- Four per machine, 400 a year: closes the idle end of a ball-screw axis and steadies the screw's tail.
- Datum: the base's end face, at its underside and centreline.
- Base: a channel 110 mm wide, 45 high, with M3 threads at ±51, 5 and 39 up, and 3 mm dowels at ±31.5, 5 up, 3 proud. Rail pads inside are 10 high; rails end 18 mm in.
- Screw axis 35 up. Its bearing, 26 mm outside and 8 wide, sits 6 to 14 mm inside the face and moves with the screw as temperatures change, up to 0.2 mm. The screw ends 2.5 mm inside.
- Two M4 bumper studs face inward at ±32, 47 up. A stalled axis presses on them with 2,100 N.
- Cover: underside 63.5 up, 82 between its lips, M3 screws at ±12, 3 mm outside the face.

The bearing here must guide without holding. Its 26 mm seat is a plain blind bore, 17 mm deep, with no shoulder near the bearing: 8 mm stays free behind it, against the 0.2 mm the screw can move. The bore stops 4 mm short of the outside, so the end is closed against dust without a separate lid.

I mill the cap from 6061, with the seat and dowel holes in one set-up, and anodise it black with the seat masked. The plate is 6 mm thick and its boss runs 15 mm into the channel, 3 mm short of the rails. That boss also gives the bumper studs 10 mm of thread.

A stall pushes on the cap above its four M3 screws, so the upper two take 2,100 x 42 / 34 / 2 = 1,300 N each. One dowel hole is round and the other a slot. The neck, 81.2 mm wide, leaves 0.4 mm a side, so the cover lies on the top face.

The model, in build123d:

```python
"""End cap. Closes the idle end; the floating bearing slides in its blind seat."""

import math
from dataclasses import dataclass, replace
from build123d import *

PX = (1, 0, 0)
NX = (-1, 0, 0)
PZ = (0, 0, 1)
SUNK = (Align.CENTER, Align.CENTER, Align.MAX)
PITCH = {3: 0.5, 4: 0.7, 5: 0.8, 6: 1.0, 8: 1.25, 12: 1.75}
TAP_DRILL = {3: 2.5, 4: 3.3, 5: 4.2, 6: 5.0, 8: 6.8, 12: 10.2}
CLEARANCE = {3: 3.4, 4: 4.5, 5: 5.5, 6: 6.6, 8: 9.0, 12: 14.0}
COUNTERBORE = {3: 6.0, 4: 7.6, 5: 9.5, 8: 15.0}
COUNTERSINK = 2.24  # head of ISO 10642, in diameters
REAM_STOCK = 0.2
REAM_RUNOUT = 1.0
LEAD_IN = 0.5  # chamfer at the mouth of each seat and on each spigot
DOWEL_PLAY, DOWEL_FLOAT = 0.04, 1  # of a dowel in a slot: across it, and each way along it


@dataclass
class Holes:
    """Like holes that open toward `way` at the points `at`. Size is the thread, the dowel, or the diameter of plain holes."""
    kind: str  # plain, clear, counterbored, countersunk, tapped, reamed or slotted
    size: float
    way: tuple
    at: list
    depth: float
    seat: float = 0  # depth of the counterbore
    blind: bool = False
    along: tuple = None  # the direction of a slot

    @property
    def drill_depth(self):
        return self.depth + self.blind * (REAM_RUNOUT if self.kind == "reamed" else 2 * PITCH[self.size])


def hole_and_slot(holes):
    """What goes onto a pair of dowels: a reamed hole sets its place, and a slot that points at that hole sets its direction."""
    first, second = holes.at
    return [replace(holes, at=[first]), replace(holes, kind="slotted", at=[second], along=tuple((Vector(second) - Vector(first)).normalized()))]


def grid(xs, ys, zs):
    """Every combination of the given coordinates."""
    many = lambda v: v if isinstance(v, (list, tuple, range)) else [v]
    return [(x, y, z) for x in many(xs) for y in many(ys) for z in many(zs)]


def pair(half, middle=0):
    return [middle - half, middle + half]


def mirrored(half):
    """A closed outline from its right half."""
    return [*half, *((-a, b) for a, b in reversed(half))]


HALF = 55
WALL_H = 45
WALL_CHAMFER = 3
PAD_Z = 10
COVER_TOP = 66
COVER_FLAT = 29
COVER_HALF = 45
COVER_EAVE = 59
COVER_T = 2.5
LIP_T = 4
COVER_PLAY = 0.4  # on each side of the drive plate and the end cap, so that the cover lies on their flat tops only
SCREW_Z = 35
RAIL_Y = 31.5
END_CAP_T = 6
NECK_R = 3.5
END_BOSS = 15
FLOATING_D = 26
FLOATING_DEPTH = 17
BUMPER_Y = 32
BUMPER_Z = 47
BOSS_HALF, BOSS_TOP, BOSS_CHAMFER, BOSS_CLEAR = 38, 60, 4, 0.5
COVER_UNDERSIDE = [(COVER_HALF - LIP_T, COVER_EAVE - 1.5), (COVER_FLAT - 0.5, COVER_TOP - COVER_T)]
END_NECK = [(y - COVER_PLAY, z) for y, z in ((COVER_HALF - LIP_T, WALL_H), *COVER_UNDERSIDE)]
END_OUTLINE = mirrored([(HALF, 0), (HALF, WALL_H - WALL_CHAMFER), (HALF - WALL_CHAMFER, WALL_H), *END_NECK])
BOSS_OUTLINE = mirrored([(BOSS_HALF, PAD_Z + BOSS_CLEAR), (BOSS_HALF, BOSS_TOP - BOSS_CHAMFER), (BOSS_HALF - BOSS_CHAMFER, BOSS_TOP)])
PORTS = (pair(51), (5, 39))
END_CAP_SCREWS = Holes("counterbored", 3, PX, grid(END_CAP_T, *PORTS), END_CAP_T, 3.2)
END_DOWEL_Y, END_DOWEL_Z, COVER_SCREW_Y = pair(RAIL_Y), 5, pair(12)


def end_holes(inward, boss, thickness):
    """Dowels, bumper studs and cover screws of a drive plate (inward = 1) or end cap (-1)."""
    return [*hole_and_slot(Holes("reamed", 3, (inward, 0, 0), grid(0, END_DOWEL_Y, END_DOWEL_Z), 3.3, blind=True)),
            Holes("tapped", 4, (inward, 0, 0), grid(inward * boss, pair(BUMPER_Y), BUMPER_Z), 10, blind=True),
            Holes("tapped", 3, PZ, grid(-inward * thickness / 2, COVER_SCREW_Y, COVER_TOP - COVER_T), 7, blind=True)]


END_CAP_HOLES = [END_CAP_SCREWS, *end_holes(-1, END_BOSS, END_CAP_T)]


def facing(at, way):
    return Location(Plane(at, z_dir=way))


def dowel_slot(g):
    with BuildSketch(*(Plane(p, g.along, g.way) for p in g.at)) as slot:
        SlotCenterToCenter(2 * DOWEL_FLOAT, g.size + DOWEL_PLAY)
    return slot.sketch


def drill(*groups):
    """Cuts groups of holes into the part that is being built."""
    for g in groups:
        if g.kind == "slotted":
            extrude(dowel_slot(g), g.depth, dir=-Vector(g.way), mode=Mode.SUBTRACT)
            continue
        with Locations(*(facing(p, g.way) for p in g.at)):
            d = g.size if g.kind in ("plain", "tapped", "reamed") else CLEARANCE[g.size]
            Cylinder(d / 2, g.depth, align=SUNK, mode=Mode.SUBTRACT)
            if g.blind:
                core = TAP_DRILL[g.size] if g.kind == "tapped" else g.size - REAM_STOCK
                Cylinder(core / 2, g.drill_depth, align=SUNK, mode=Mode.SUBTRACT)
            if g.kind == "counterbored":
                Cylinder(COUNTERBORE[g.size] / 2, g.seat, align=SUNK, mode=Mode.SUBTRACT)
            if g.kind == "countersunk":
                head = COUNTERSINK * g.size
                Cone(d / 2, head / 2, (head - d) / 2, align=SUNK, mode=Mode.SUBTRACT)


def seat(at, way, d, depth):
    """A bored seat with its lead-in."""
    with Locations(facing(at, way)):
        Cylinder(d / 2, depth, align=SUNK, mode=Mode.SUBTRACT)
        Cone(d / 2, d / 2 + LEAD_IN, LEAD_IN, align=SUNK, mode=Mode.SUBTRACT)


def outline(points, plane=Plane.XY):
    with BuildSketch(plane) as sketch:
        with BuildLine():
            Polyline(*points, close=True)
        make_face()
    return sketch.sketch


def end_face():
    """The outline of both ends of a module, on which the cover lies."""
    with BuildSketch(Plane.YZ) as face:
        with BuildLine():
            Polyline(*END_OUTLINE, close=True)
        make_face()
        necks = [v for v in face.vertices() if math.isclose(v.Y, WALL_H) and abs(v.X) < COVER_HALF]
        fillet(necks, NECK_R)
    return face.sketch


with BuildPart() as cap:
    extrude(end_face(), END_CAP_T, dir=PX)
    extrude(outline(BOSS_OUTLINE, Plane.YZ), END_BOSS, dir=NX)
    seat((-END_BOSS, 0, SCREW_Z), NX, FLOATING_D, FLOATING_DEPTH)
    drill(*END_CAP_HOLES)

result = cap.part
```
